Two plastic gears of a small servo turn on this fixed axle, one above the other. Heights count from its foot.

- Lower end: held in a plastic deck from 0 to 0.95 mm.
- Upper end: enters a socket in the cover at 10.5 mm; the socket's floor is at 11.8 mm.
- Load at stall: 26 N at 5.2 mm and 60 N at 8.5 mm, both to the same side.
- Holes in gears, deck and cover will be made to suit the diameter. The smallest gear's tooth roots lie 1.15 mm from the axis and need 0.4 mm of rim.
- One gear is glass-filled and turns at up to 250 rpm; the other turns at 3,400 rpm. Both are greased.
- 300,000 a year.

Between its supports the axle spans 9.55 mm. The two loads give about 118 N·mm of bending. At 1.2 mm diameter the section modulus is 0.17 mm³, so the stress is about 700 MPa. At 1.0 mm it would be 1,200 MPa, and the gears' rims leave no need to go that thin.

Soft wire would bend at 700 MPa and wear under the glass-filled gear. Bearing steel is cut and formed from wire, hardened and ground, which suits a plain pin at this volume.

The length is 11.7 mm, which leaves 0.1 mm before the socket's floor, so the cover closes without pressing on the pin. Both ends have a 0.1 mm chamfer to lead them into deck and socket. There is no shoulder or groove: the deck grips the pin and the cover traps it.

The part in OpenSCAD (millimetres):

```openscad
// Middle pin.

$fn = 96;

MIDDLE_PIN_D = 1.2;
MIDDLE_PIN_L = 11.7;
PIN_CHAMFER = 0.1;

module pin(diameter, length, chamfer) {
    r = diameter / 2;
    rotate_extrude()
        polygon([
            [0, 0],
            [r - chamfer, 0],
            [r, chamfer],
            [r, length - chamfer],
            [r - chamfer, length],
            [0, length]
        ]);
}

pin(MIDDLE_PIN_D, MIDDLE_PIN_L, PIN_CHAMFER);
```
